This piece carries the sealing face of a high-purity gas adapter and is pulled against a flat metal gasket, 11.9 mm outside, 5.6 inside and 0.7 thick. The opposite part presses the gasket with a ring on a 7.85 mm circle, and this one must match it.

The pull, about 9 kN, comes from a loose nut whose lip is 3.1 mm thick with a 9.1 mm bore and 0.3 mm chamfers. The lip's bearing face lies 4.8 mm behind the sealing tip, and ahead of it the nut is 12.9 mm inside. The nut must be centred when tight, and slide back freely onto a stem 7.4 mm outside and 4.6 inside, to which this piece is butt welded. Leave clear stem for the weld head with the nut forward. It sees 300 bar, or 200 bar at 450 °C, and 5,000 are needed yearly.

A round bead, 0.4 mm proud with a 0.8 mm radius, coins the gasket on the 7.85 mm circle. Its foot covers diameters 6.5 to 9.2, so it lands wholly on the metal. The bore opens from 4.6 to 5.6 mm to meet the gasket's hole.

The flange is 12.65 mm across, which clears the nut's 12.9 bore. Between the edge chamfers about 44 mm² bears on the lip, so 9 kN gives 205 MPa against 450 MPa for strain-hardened bar. An 8.9 mm neck centres the lip, and its 0.3 mm root radius sits inside the lip's chamfer. A 30° ramp guides the nut up from the 7.4 mm tail, and 7.3 mm stays clear between the weld and the nut held forward.

I use 316L for welding, turned from bar. The bore is honed, the bead lapped to Ra 0.1 µm, and the piece electropolished before the nut goes on.

The model, in CadQuery:

```python
"""Gland, turned about z: the weld end is at z = 0 and the sealing tip at z = GLAND_L."""

from math import radians, sqrt, tan
import cadquery as cq

STEM_D = 7.4  # the body's stub and the gland's tail, welded end to end
BORE = 4.6  # gas passage
BREAK = 0.2
ROOT_R = 0.3
GLAND_L, TAIL_L = 15.2, 6
GLAND_NECK_D, RAMP_ANGLE = 8.9, 30  # the nut rides up the ramp onto the neck, which centres it
FLANGE_D, FLANGE_L = 12.65, 1.6
HEAD_D, HEAD_L = 11.4, 4.8  # from the bead's tip to the back of the flange
BEAD_D, BEAD_H, BEAD_R = 7.85, 0.4, 0.8
FLARE_D = 5.6  # the bore opens to that of the gasket


def slope(angle):
    return tan(radians(angle))


def cone_length(large, small, angle):
    return (large - small) / 2 / slope(angle)


BEAD_HALF = sqrt(BEAD_R**2 - (BEAD_R - BEAD_H) ** 2)
RAMP_END = TAIL_L + cone_length(GLAND_NECK_D, STEM_D, RAMP_ANGLE)


def section(*points):
    """A half section to revolve, from corners given as (diameter, z)."""
    return cq.Workplane("XZ").polyline([(d / 2, z) for d, z in points]).close()


def rims(piece, *places):
    """The circular edges at each (diameter, z)."""
    return piece.edges("%CIRCLE").filter(
        lambda e: any(abs(2 * e.radius() - d) + abs(e.Center().z - z) < 1e-4 for d, z in places)
    )


back, face = GLAND_L - HEAD_L, GLAND_L - BEAD_H
front = back + FLANGE_L
gland = section((BORE, 0), (STEM_D, 0), (STEM_D, TAIL_L), (GLAND_NECK_D, RAMP_END), (GLAND_NECK_D, back), (FLANGE_D, back),
                (FLANGE_D, front), (HEAD_D, front), (HEAD_D, face), (BORE, face)).revolve(360, (0, 0, 0), (0, 1, 0))
bead = (  # sealing bead
    cq.Workplane("XZ")
    .moveTo(BEAD_D / 2 - BEAD_HALF, face)
    .threePointArc((BEAD_D / 2, GLAND_L), (BEAD_D / 2 + BEAD_HALF, face))
    .close()
    .revolve(360, (0, 0, 0), (0, 1, 0))
)
gland = gland.union(bead)
gland = rims(gland, (BORE, face)).chamfer((FLARE_D - BORE) / 2)
gland = rims(gland, (FLANGE_D, back), (FLANGE_D, front), (HEAD_D, face)).chamfer(BREAK)
gland = rims(gland, (GLAND_NECK_D, back), (HEAD_D, front)).fillet(ROOT_R)

result = gland
```
